Under the toe of each boot of a rolling toy robot runs a small free wheel, so 120,000 are needed a year. Its 2 mm steel pin lies 8 mm above the floor, between two bosses whose faces are 8.5 mm apart. The driven wheels are 77 mm further back, and when the robot spins on the spot this wheel has to skid sideways over a hard floor with little resistance, yet roll straight ahead freely. It normally carries 1 to 2 N, and up to 20 N when a child leans on the toe.

Skidding matters more here than grip, so the wheel has a bare, hard tread and no tyre. It is a single ABS injection moulding, cheap enough for a part that only rolls.

The height of the pin sets the diameter at 16 mm. The width of 8 mm leaves 0.25 mm to each boss. The bore is 2.2 mm and runs nearly the full width on the steel pin, so a child's 20 N spreads over 2 x 7.4 mm, or 1.4 MPa.

Between the hub and a rim nearly 2 mm thick there is only a 1.8 mm web. Even walls cool evenly and keep the tread round, where a solid disc would sink. The tread falls off by 0.2 mm towards its edges, which are chamfered, so it slides sideways without catching. The gate is on the side of the rim, where nothing rubs.

The model, in build123d:

```python
"""Idler. Its hard tread skids sideways when the robot spins, yet grips enough to hold the course in a stride."""

from build123d import *

WHEEL_W = 8
IDLER_D = 16
PIN_D = 2


def both_faces(half):
    return [*half, *((r, -z) for r, z in half[-2:0:-1])]


half, r, bore, hub = WHEEL_W / 2, IDLER_D / 2, PIN_D / 2 + 0.1, 2.7
with BuildPart() as idler:
    with BuildSketch(Plane.XZ):
        Polygon(*both_faces([(bore, 0), (bore, half - 0.3), (bore + 0.3, half), (hub, half), (hub + 0.1, 0.9), (r - 1.9, 0.9), (r - 1.8, half), (r - 0.5, half), (r - 0.2, half - 0.5), (r, 0)]), align=None)
    revolve(axis=Axis.Z)

result = idler.part
```
